On each side of a walking toy, a leg slides up and down on one fixed screw at the shoulder. This part carries that screw.

Take the guide screw's axis as the datum. The part lies on a 3 mm wooden packing, which has 1.4 mm pilot holes for 2 mm tapping screws on the datum and 9 mm to either side of it, fore and aft. All the screws have 5.7 mm flanges under their heads. The outer two must clamp the part down; the middle one stays slack so that the leg can move, and must not work loose.

The leg is 10 mm wide, swings 8.4 degrees each way, and its inner face runs 3.75 mm off the packing. Body plates stand 12 mm from the datum at front and rear.

In walking, the leg loads the guide screw with up to 2.2 N. Dry indoor use, 40,000 a year.

Clamping and holding need different holes, and that settles most of this piece. The two outer holes are 2.2 mm, so the 2 mm screws pass freely and draw the strip down on the packing. The middle one is a drilled 1.4 mm pilot, where the guide screw cuts its own thread. It grips in the strip's full thickness before it reaches the packing, so it stays put although its head is left slack.

The strip is laser cut from 3 mm plywood, which leaves 0.75 mm to the leg. A thicker sheet of 4 mm would foul it.

It is 23.5 mm long, 0.25 mm short of the body plate at each end, which lets it turn only a few degrees while the first screw goes in. Its 9 mm height supports the 5.7 mm flanges with 1.65 mm to spare above and below. The corners are rounded to 2 mm.

The part in FreeCAD (millimetres):

```python
"""Shoulder strip."""

import FreeCAD as App
import Part
from FreeCAD import Vector

PLY = 3  # basswood three-ply at its nominal size; such sheet measures 2.7 to 3
STRIP_L, STRIP_H, STRIP_R = 23.5, 9, 2
SHOULDER_PITCH = 18
SMALL_PILOT, SMALL_CLEAR = 1.4, 2.2  # holes for the small screws

strip = Part.makeBox(STRIP_L, STRIP_H, PLY, Vector(-STRIP_L / 2, -STRIP_H / 2, 0))
corners = [e for e in strip.Edges if e.BoundBox.ZLength > PLY / 2]
strip = strip.makeFillet(STRIP_R, corners)

holes = [Part.makeCylinder(SMALL_PILOT / 2, PLY)]  # the guide screw bites here
for x in (-SHOULDER_PITCH / 2, SHOULDER_PITCH / 2):  # the shoulder screws pass, and draw it down
    holes.append(Part.makeCylinder(SMALL_CLEAR / 2, PLY, Vector(x, 0, 0)))
strip = strip.cut(holes)

result = strip
Part.show(result)
```
